To tilt an underwater vehicle, two batteries slide 90 mm along a beam inside its hull. You design the carriage's aft end. Datum: the hull's axis and the plate's forward face.

Two round packs, 75 mm in diameter and 1.15 kg each, end here at y = ±38.5, z = −36, and reach 8 mm past that face. Behind each lies a 3 mm foam pad, squeezed to 2 mm. The beam is 16 mm square, hard anodised, centred at z = 6. Four 8 mm tie rods with M4 threads come from the carriage's front end at (±79, −9) and (±22, −82). A brass nut at (0, −72) drives it with up to 700 N: barrel 10.2 × 8 mm, flange 22 mm on the forward face, two M3 screws at y = ±8. A position wire ends in an M3 stud at (21, 6), aft; its head stands out 5 mm and enters a 9 mm hole in the fixed disc that stops the carriage there.

Around it: hull bore 190 mm, a tray at z = 24, and 8 mm tubes at (±83.7, 11.8). No grease. 30 a year.

The plate must slide dry, hold two heavy cylinders and take the nut's pull. Acetal on hard anodised aluminium runs without grease, and a 15 mm plate can be routed in one piece.

The packs sit in pockets 75.3 mm across and 10 mm deep, with 50 mm windows behind them. The beam's hole is 16.2 mm square; its corners are relieved because a round cutter cannot leave them sharp.

The outline follows a radius of 93 mm, 2 mm inside the hull. It is cut off at z = 4 to pass under the tubes, and rises only round the beam, to z = 20, below the tray.

When the nut pulls forward, two M3 screws hold it. With 6.5 mm of thread engaged, each has about 30 mm² in shear, so 350 N give 12 MPa. The nut's barrel has a loose 11.5 mm hole, so the screw does not fight the beam. The tie screws are countersunk aft, which leaves that face free to meet its stop.

CAD program (build123d, mm):

```python
"""Rear sled plate."""

from typing import NamedTuple
from build123d import *

HULL_R = 100
PACK_R = 37.5
PACK_Y = 38.5
PACK_Z = -36
SLED_PLATE, SLED_R, PACK_SEAT = 15, 93, 10
TIES = [(-79, -9), (79, -9), (-22, -82), (22, -82)]
BEAM, BEAM_Z = 16, 6
SLED_SCREW_Z = -72
SLED_NUT_BARREL = (10.2, 8)
SLED_NUT_SCREW_R = 8
WIRE_AT = (21, 6)
ANCHOR_STUD = 8
PITCH = {2.5: 0.45, 3: 0.5, 4: 0.7, 5: 0.8, 6: 1}
CLEAR = {3: 3.4, 4: 4.5, 5: 5.5, 6: 6.6}
AFT = (1, 0, 0)
FORE = (-1, 0, 0)


class Bore(NamedTuple):
    """A hole: its mouth, its way in, the drill and its depth, and what follows the drill."""

    at: tuple
    along: tuple
    d: float
    depth: float
    tap: float = 0
    tap_depth: float = 0
    countersink: float = 0
    ream: float = 0
    flat: bool = False  # a flat floor in place of the drill's point


def tapped(at, along, m, depth):
    return Bore(at, along, m - PITCH[m], depth + 3 * PITCH[m], tap=m, tap_depth=depth)


def sunk(at, along, m, depth, under=0):
    """Clearance hole for an ISO 10642 screw, with its head so far under the face."""
    return Bore(at, along, CLEAR[m], depth, countersink=2.24 * m + 2 * under)


def pocket(at, along, d, depth):
    return Bore(at, along, d, depth, flat=True)


def drill(holes, above=1):
    """Cuts the holes into the part that is being built, from a little above their mouths."""
    for hole in holes:
        r = (hole.ream or hole.d) / 2
        mouth = max(hole.countersink, hole.tap, 2 * r) / 2
        steps = [(0, -above), (mouth, -above)]
        if hole.countersink:
            steps += [(mouth, 0), (r, mouth - r)]
        if hole.tap:
            steps += [(mouth, hole.tap_depth), (r, hole.tap_depth)]
        steps += [(r, hole.depth), (0, hole.depth + (0 if hole.flat else 0.6 * r))]
        plane = Plane(hole.at, z_dir=hole.along)
        outline = Wire.make_polygon([plane.from_local_coords((a, 0, b)) for a, b in steps])
        revolve(Face(outline), Axis(hole.at, hole.along), mode=Mode.SUBTRACT)


SLED_TOP, SLED_SHOULDER = BEAM_Z + 14, 4
PACK_SEAT_D, PACK_WINDOW = 2 * (PACK_R + 0.15), 50
TIE_HOLES = [sunk((SLED_PLATE, y, z), FORE, 4, SLED_PLATE + 0.5) for y, z in TIES]
ANCHOR_THREAD = tapped((SLED_PLATE, *WIRE_AT), FORE, 3, ANCHOR_STUD + 2)
SLED_NUT_HOLES = [
    Bore((0, 0, SLED_SCREW_Z), AFT, SLED_NUT_BARREL[0] + 1.3, SLED_PLATE + 0.5),
    *[tapped((0, side * SLED_NUT_SCREW_R, SLED_SCREW_Z), AFT, 3, 8.5) for side in (-1, 1)],
]


def sled_outline():
    with BuildSketch(Plane.YZ) as outline:
        Circle(SLED_R)
        Polygon((-HULL_R, -HULL_R), (HULL_R, -HULL_R), (HULL_R, SLED_SHOULDER), (34, SLED_SHOULDER), (18, SLED_TOP), (-18, SLED_TOP), (-34, SLED_SHOULDER), (-HULL_R, SLED_SHOULDER), align=None, mode=Mode.INTERSECT)
        fillet(outline.vertices(), 6)
    return outline.sketch


def beam_hole():
    """A square that slides on the beam, its corners relieved for the cutter."""
    with BuildSketch(Plane.YZ) as hole:
        with Locations((0, BEAM_Z)):
            Rectangle(BEAM + 0.2, BEAM + 0.2)
            with GridLocations(BEAM - 2, BEAM - 2, 2, 2):
                Circle(2.6)
    return hole.sketch


holes = [*SLED_NUT_HOLES, ANCHOR_THREAD]
cut_outs = []

with BuildPart() as plate:
    extrude(sled_outline(), SLED_PLATE)
    for sketch in (beam_hole(), *cut_outs):
        extrude(sketch, SLED_PLATE, mode=Mode.SUBTRACT)
    for y in (-PACK_Y, PACK_Y):
        drill([pocket((0, y, PACK_Z), AFT, PACK_SEAT_D, PACK_SEAT), pocket((0, y, PACK_Z), AFT, PACK_WINDOW, SLED_PLATE + 1)])
    drill(TIE_HOLES + holes)

result = plate.part
```
